Job: a rod that pulls a robot's lower arm back, with the force of springs inside a cylinder. Distances run from the rear face of the spring plate, where the springs' force enters the rod, toward the arm.

The plate has a 40 mm bore, 30 mm long, with a 2 mm chamfer at the rear. A lid lies 21 mm behind the datum. With the arm upright, a bronze bush of 40 mm bore guides the rod from 618 to 648. The rod's eye begins at 663: M24 thread 32 mm deep, then a 21 mm hole to 43 mm. A threaded M6 cross hole meets it 35 mm deep.

The pull swings between 11.2 and 20.1 kN over a 194 mm stroke, for the robot's whole life. The eye must never work loose, and it ends at no set angle. During assembly only the rear end can be gripped. The front end slides out into factory air. We make 300 a year.

The load is pure tension that never stops varying, so I tighten the eye against a shoulder to 50 kN, well over the 20.1 kN pull; the joint then stays shut. The smallest loaded section is the 19.6 mm relief behind the thread: 50,000 / 302 = 166 MPa, which suits toughened 42CrMo4.

The rod is turned between centres in one piece. Its 56 mm head, 16 mm thick, bears on the plate with about 24 MPa and clears the lid by 5 mm. A small bevel under the head strengthens the corner and fits inside the plate's chamfer. Two flats, 46 mm apart, hold the rod while the eye is tightened.

Past the thread, a 20 mm tip has a groove 7 mm wide, centred 35 mm from the shoulder. It runs all round, so an M6 set screw finds it at any angle of the eye, and it carries none of the pull. Hard chrome protects the sliding surface from wear and rust.

The part in CadQuery (millimetres):

```python
"""Pull rod, along z, with +z toward the arm. The plate's rear face, from which the brief measures, lies at z = -254."""

import cadquery as cq

PLAY = 0.03  # on the radius of a pilot, taken off the shaft
LEAD = 0.5
SPRING_Z = (-234, 374)
PIN_R = 20
EYE_SHANK = 81
EYE_Z = 490  # centre of the eye's cross bore, with the arm upright
ROD_END, ROD_THREAD, PISTON_Z = EYE_Z - EYE_SHANK, 30, SPRING_Z[0] - 20
ROD_R = PIN_R - PLAY
ROD = [
    (0, -270),
    (28 - 1, -270),
    (28, -270 + 1),
    (28, PISTON_Z - LEAD),
    (28 - LEAD, PISTON_Z),
    (ROD_R + 1.5, PISTON_Z),
    (ROD_R, PISTON_Z + 1.5),
    (ROD_R, ROD_END - 1),
    (ROD_R - 1, ROD_END),
    (12, ROD_END),
    (12, ROD_END + ROD_THREAD - 2),
    (10, ROD_END + ROD_THREAD),
    (10, ROD_END + 42 - 1),
    (10 - 1, ROD_END + 42),
    (0, ROD_END + 42),
]
ROD_FLATS, ROD_FLATS_L, LOCK_Z, LOCK_R, LOCK_W = 46, 9, 35, 8, 7

ROD_RELIEF_R, ROD_RELIEF_W = 9.8, 6
ROD_GROOVES = [
    (ROD_RELIEF_R, ROD_END, ROD_END + ROD_RELIEF_W),
    (LOCK_R, ROD_END + LOCK_Z - LOCK_W / 2, ROD_END + LOCK_Z + LOCK_W / 2),
]

part = cq.Workplane("XZ").polyline(ROD).close().revolve(360, (0, 0, 0), (0, 1, 0))

for r, z0, z1 in ROD_GROOVES:
    part = part.cut(cq.Workplane("XY", origin=(0, 0, z0)).circle(13).circle(r).extrude(z1 - z0))

flats = (
    cq.Workplane("XY", origin=(0, 0, ROD[0][1]))
    .pushPoints([(side * ROD_FLATS * 3 / 4, 0) for side in (1, -1)])
    .rect(ROD_FLATS / 2, ROD_FLATS)
    .extrude(ROD_FLATS_L)
)

result = part.cut(flats)
```
